An optician sets the right nose pad of a pair of sunglasses by bending this part with pliers, and it must then stay put. The datum is a point on the rim's back face, which is 1 mm wide and runs downwards there, leaning 14° outward and 7° rearward. The pad's box turns the pad on a screw axis 3.1 mm outward, 4.8 mm behind and 1.5 mm below the datum. The axis runs rearward, tilted 22° up and outward.

The box's flat upper side is 1.8 mm from that axis and faces up and towards the nose, 38° from vertical. It reaches from the axis 1.6 mm towards the nose. Both ends are brazed, and the part is then gold-plated with the rims. In wear the part carries half of the 28 g frame, in sweat. 50,000 are made each year, plus the mirrored ones.

Bending room matters more here than strength, since the load is only about 0.14 N. A direct link between rim and box would be under 6 mm long and hard to adjust. So the wire takes a detour: up the back of the rim, rearward, then down onto the box. The pliers get two bends to work on, and the pad can be moved in, out, up or down.

The wire is nickel silver, soft enough to set by hand and easy to braze. Bare, it would tarnish in sweat and give off nickel, so the plating must cover it all round. At 1 mm it is as wide as the rim's back face. It is bent on a CNC bender at a 1.5 mm middle radius, which leaves one wire thickness inside.

Each end stays straight for its joint. About 2.4 mm lies along the rim, and about 1.5 mm leads squarely onto the flat side of the box.

The model, in CadQuery:

```python
"""Right pad arm.

The origin is on the pad's screw axis, not at the datum on the rim: X runs to the nose, Y down the pad,
Z rearward along the screw.
"""

from math import sqrt
import cadquery as cq

LENS_CENTRE = (37.5, 2, 24.6)
TILT, WRAP = 8, 6  # lean of the front and sweep of each lens
BASE_R = 130
RIM_FACE = 1
RIM_DEPTH = 2.2
CORNERS = [(23.9, 6.5, 6, 40), (14.9, 11.3, 10, 90), (-18.8, 11.5, 11, 55),
           (-9.8, -11.9, 12, 95), (11.2, -14.9, 10, 40), (16.3, -9.1, 12, 110)]
ARM_AT = 85  # brazed seat, along the rim from the outer corner
PAD_PIVOT, PAD_LEAN, PAD_SPLAY = (13.3, -4, 22.8), 38, 22
BOX_R = 1.8
ARM_D, ARM_R, ARM_FOOT, ARM_RISE, ARM_DROP = 1, 1.5, 2, 2.2, 2.8


def on_sphere(p):
    """A point of the flat lens shape, laid on the base curve so that circles stay circles."""
    scale = 1 / (1 + (p.Length / (2 * BASE_R)) ** 2)
    return cq.Vector(p.x, p.y, p.Length ** 2 / (2 * BASE_R)) * scale


def rim_arcs():
    """The rim's outline on the side away from the lens: round corners and bowed sides, all tangent."""
    sides, arcs = [], []
    for (*a, r, bow), (*b, next_r, _) in zip(CORNERS, CORNERS[1:] + CORNERS[:1]):
        a, b = cq.Vector(*a), cq.Vector(*b)
        span, near, far = (b - a).Length, bow - r, bow - next_r
        along = (near ** 2 + span ** 2 - far ** 2) / (2 * span)
        u = (b - a).normalized()
        hub = a + u * along + cq.Vector(-u.y, u.x) * sqrt(near ** 2 - along ** 2)
        sides.append([hub + (p - hub).normalized() * bow for p in (a, (a + b) * 0.5, b)])
    for k, (x, y, r, _) in enumerate(CORNERS):
        hub, start, end = cq.Vector(x, y), sides[k - 1][2], sides[k][0]
        arcs += [(start, hub + ((start + end) * 0.5 - hub).normalized() * r, end), sides[k]]
    return [cq.Edge.makeThreePointArc(*map(on_sphere, points)) for points in arcs]


def across_rim(line, run=0):
    """The rim's cross-section at a distance along the line: X toward the lens, Y toward the eye."""
    at = line.positionAt(run / line.Length())
    heading = line.tangentAt(run / line.Length())
    return cq.Plane(origin=at, xDir=(cq.Vector(0, 0, BASE_R) - at).cross(heading), normal=heading)


def turn(axis, angle):
    return cq.Location((0, 0, 0), axis, angle)


X, Y, Z = (1, 0, 0), (0, 1, 0), (0, 0, 1)
FRONT = cq.Location(cq.Plane.named("XZ"))
LENS = cq.Location(LENS_CENTRE) * turn(X, -TILT) * turn(Z, -WRAP) * FRONT
LENS_EDGE = cq.Wire.assembleEdges(rim_arcs())
ARM_SEAT = LENS * cq.Location(across_rim(LENS_EDGE, ARM_AT))
PAD = cq.Location(PAD_PIVOT) * FRONT * turn(Z, 180 + PAD_LEAN) * turn(Y, -PAD_SPLAY)


def pad_arm_line():
    """A gooseneck: up the back of the rim, rearward, and down onto the pad box."""
    foot = [(PAD.inverse * ARM_SEAT * cq.Location((RIM_FACE / 2, (RIM_DEPTH + ARM_D) / 2, run))).toTuple()[0]
            for run in (ARM_FOOT, -ARM_RISE)]
    points = [*foot, (ARM_D / 2, -BOX_R - ARM_DROP, 0), (ARM_D / 2, -BOX_R, 0)]
    return cq.Wire.makePolygon([cq.Vector(*p) for p in points]).fillet(ARM_R)


line = pad_arm_line()
result = (
    cq.Workplane(cq.Plane(origin=line.positionAt(0), normal=line.tangentAt(0)))
    .circle(ARM_D / 2)
    .sweep(line, transition="transformed")
)
```
